This is the last piece of a robot arm, to which grippers are bolted, and it must hang on a force sensor alone and touch nothing else. Measured back from the tool face, which is to ISO 9409-1-80-6-M8 (six M8 on 80 mm, an 8 mm dowel hole at 0° on the same circle, a 50 mm recess), the sensor's 66 mm front face lies at 12.6 mm, with six M5 threads on 36 mm from 30° and a 5 mm pin, 4 mm proud, at 28 mm radius and 60°; behind it stand a fixed body of 88 mm diameter, whose gap to the flange must be covered, and a 93 mm rubber band from 48.6 mm on. A fixed socket's 10 mm neck comes out at 180°, 38.1 mm back, and its nut starts at 51 mm radius; the load is 200 N with 35 N·m, and 200 are needed a year.

Everything but the holes is round about one axis, so I turn it from aluminium bar and drill it. The plate is 14.1 mm thick at the M8 circle, enough for full threads in aluminium. The sensor's screws go in from the recess, whose 6 mm depth leaves a 6.6 mm floor. Their heads are countersunk 0.4 mm below it, so a gripper's centring boss can sit over them. At 35 N·m and 200 N the most loaded of the six carries 35,000 / (3 × 18) + 200 / 6 = 680 N.

A 1.5 mm deep pilot centres the flange on the sensor, and a reamed hole takes its pin. A skirt 4 mm thick covers the gap behind. It has 2 mm of air round the fixed body and ends 0.5 mm before the rubber band, so it passes no force. A 12 mm hole gives the socket's neck 1 mm all round. The outside is 100 mm, just inside the socket's nut.

CAD program (CadQuery, mm):

```python
"""Tool flange. Z points out of the tool face, which lies at z = 60.6."""

from math import cos, radians, sin
import cadquery as cq

CLEARANCE = {2: 2.4, 3: 3.4, 4: 4.5, 5: 5.5, 6: 6.6, 8: 9, 10: 11, 12: 13.5}
SLIP = 0.02  # radial play of a pilot in its bore
LEAD = 0.5  # lead-in chamfer
POINT = 0.3  # length of a 118 degree drill point, in diameters
TOOL_STEP = 154.3
SEAM_GAP = 1.7  # from a gear case to the next link
HEAD_SUNK = 0.4
FRONT = 92  # from the front face to the crossing axis
SEAM = 12
DOWEL = (8, 16)
TOOL_LENGTH = TOOL_STEP - FRONT - SEAM_GAP
TOOL_R, TOOL_BOLTS, TOOL_RECESS = 50, (40, 6, 8, 20), (25, 6)  # ISO 9409-1-80-6-M8
TOOL_SKIRT = 46
TOOL_GAP = 0.5
TOOL_CHAMFER = 1.5
FORCE_SENSOR, SENSOR_SEAT, SENSOR_PILOT, SENSOR_PIN = (33, 13), 35, 1.5, (5, 4)
SENSOR_FACE = SENSOR_SEAT + FORCE_SENSOR[1]
SENSOR_FRONT = (18, 6, 5, 12)
TOOL_SOCKET_Z = 22.5
TOOL_SOCKET_NECK = (5, 10)


def polar(r, angle, z=0):
    return r * cos(radians(angle)), r * sin(radians(angle)), z


def drill(d, depth):
    """The room of a blind hole that goes up from the origin, with its drill point."""
    return (
        cq.Workplane("XZ")
        .polyline([(0, 0), (d / 2, 0), (d / 2, depth), (0, depth + POINT * d)])
        .close()
        .revolve(360, (0, 0, 0), (0, 1, 0))
    )


TOOL_DOWEL, SENSOR_DOWEL = (TOOL_BOLTS[0], 0), polar(28, 60)[:2]


def tool_flange_section():
    (recess, deep), pilot, start, plate = TOOL_RECESS, FORCE_SENSOR[0] + SLIP, SEAM + TOOL_GAP, SENSOR_FACE - SENSOR_PILOT
    return [
        (TOOL_SKIRT, start + LEAD),
        (TOOL_SKIRT + LEAD, start),
        (TOOL_R - TOOL_CHAMFER, start),
        (TOOL_R, start + TOOL_CHAMFER),
        (TOOL_R, TOOL_LENGTH - TOOL_CHAMFER),
        (TOOL_R - TOOL_CHAMFER, TOOL_LENGTH),
        (recess + LEAD, TOOL_LENGTH),
        (recess, TOOL_LENGTH - LEAD),
        (recess, TOOL_LENGTH - deep),
        (0, TOOL_LENGTH - deep),
        (0, SENSOR_FACE),
        (pilot, SENSOR_FACE),
        (pilot, plate + LEAD),
        (pilot + LEAD, plate),
        (TOOL_SKIRT, plate),
    ]


def make_tool_flange():
    floor = TOOL_LENGTH - TOOL_RECESS[1]
    bolt_circle, bolts, bolt = TOOL_BOLTS[:3]
    screw_circle, screws, m = SENSOR_FRONT[:3]

    part = (
        cq.Workplane("XZ")
        .polyline(tool_flange_section())
        .close()
        .revolve(360, (0, 0, 0), (0, 1, 0))
    )

    # Tool bolts and sensor screws start half a step off the X axis
    part = (
        part.copyWorkplane(cq.Workplane("XY", origin=(0, 0, TOOL_LENGTH)))
        .polarArray(bolt_circle, 180 / bolts, 360, bolts)
        .hole(bolt)
    )
    part = (
        part.copyWorkplane(cq.Workplane("XY", origin=(0, 0, floor)))
        .polarArray(screw_circle, 180 / screws, 360, screws)
        .cskHole(CLEARANCE[m], 2.24 * m + 2 * HEAD_SUNK, 90)
    )

    tool_dowel = (
        drill(DOWEL[0] + 0.01, 9)  # 8 H7
        .rotate((0, 0, 0), (1, 0, 0), 180)
        .translate((*TOOL_DOWEL, TOOL_LENGTH))
    )
    sensor_dowel = drill(SENSOR_PIN[0] + 0.03, SENSOR_PIN[1] + 1.5).translate((*SENSOR_DOWEL, SENSOR_FACE))

    # Socket hole through the -X side of the skirt
    socket = (
        cq.Workplane("YZ", origin=(0, 0, TOOL_SOCKET_Z))
        .circle(TOOL_SOCKET_NECK[0] + 1)
        .extrude(-TOOL_R - 1)
    )
    return part.cut(tool_dowel).cut(sensor_dowel).cut(socket)


result = make_tool_flange()
```
